Beside a robot's leg joints, a loop of cable flexes at every step and tugs at its plug. Keep the plug in, and stop the movement from reaching its contacts. Measure from the joint module's axis and its rear face.
- Plug: 13.6 mm wide, from 1.8 to 7 mm along the module, its back 28 mm from the axis.
- One or two flat leads, each 6.8 x 2.5 mm, leave it side by side and run forward along the module.
- The module's rear cover has a flat side 25 mm from the axis, with M2 threads 10.5 either side of the plug's middle, 4.4 along. From 9.5 on, the housing is round, with a 25 mm radius.
- Room: 28 mm wide, and 7 mm out from the flat side.
- Removable for service with a small key.
- Dry rooms. 1,200 a year.

Two jobs fall to one small piece: a hood that shuts the plug in, and a tongue that grips the leads beyond it.

The hood leaves 0.1 mm behind the plug, so it cannot creep out of its socket, and is backed by 1.6 mm of wall. The tongue reaches to 17 mm, 7.5 mm onto the round housing. Its channel is curved to the same axis and 2 mm deep. The 2.5 mm leads are thus squeezed by 0.5 mm, and the loop's pull ends there. Sintering holds such a depth only to about 0.3 mm: a channel drawn 2.3 mm deep could come out at 2.6 mm, which leaves the leads 0.1 mm loose, and the pull reaches the contacts. Drawn at 2 mm, even the deepest channel, 2.3 mm, squeezes them by 0.2 mm. The shallowest, 1.7 mm, squeezes them by 0.8 mm, which their soft insulation and the tongue's spring share. The channel is 14 mm wide for the two leads together.

The piece stands 4.7 mm out from the flat side and is 27 mm wide at its two M2 screws, narrowing to 18 mm along the tongue.

A pocket that runs into a curved channel is awkward to mill, and 1,200 small pieces a year do not earn a mould here. Sintered PA12 gives the shape directly and has enough spring to press without cracking.

The model, in CadQuery:

```python
"""Leg plug keeper."""

import cadquery as cq

XT30_BODY, XT30_GRIP = (13.6, 9, 5.2), 7.5  # AMASS XT30 (2+2), right-angled
BOARD_Z, BOARD_MOUTH = 7, 20.5
LEG_SIDE = 50
LEAD = 2.5  # a limb's flat lead: 2 x 18 AWG and a CAN pair, side by side
KEEPER_GROOVE = LEAD - 0.5  # depth of the leads' channel; sintered 0.3 too deep, it still squeezes them by 0.2
KEEPER, KEEPER_T, KEEPER_SCREW = (27, 1.2, 17), 4.7, (10.5, 4.4)  # a plug's keeper: across, and from and to along its module; under its screws; their place

half = LEG_SIDE / 2
(width, start, end), (x, z), back = KEEPER, KEEPER_SCREW, BOARD_MOUTH + XT30_GRIP + 0.1
room = XT30_BODY[0] + 0.4


def plate(across, low, high):
    """A plate with rounded corners, outward from the side of the module."""
    return (
        cq.Workplane("XZ", origin=(0, half, 0))
        .center(0, (low + high) / 2)
        .rect(across, high - low)
        .extrude(-KEEPER_T)
        .edges("|Y")
        .fillet(1.5)
    )


screw_holes = (
    cq.Workplane("XZ", origin=(0, half - 1, 0))
    .pushPoints([(-x, z), (x, z)])
    .circle(1.2)
    .extrude(-(KEEPER_T + 2))
)
plug = cq.Workplane("XY").box(room, back, BOARD_Z + 0.3, centered=(True, False, False))
channel = (
    cq.Workplane("XY")
    .circle(half + KEEPER_GROOVE)
    .extrude(end + 5)
    .intersect(cq.Workplane("XY").box(room, 4 * half, 4 * end))
)

keeper = (
    plate(width, start, 2 * z - start)
    .union(plate(2 * x - 3, z, end))
    .cut(screw_holes)
    .cut(plug)
    .cut(channel)
)

result = keeper
```
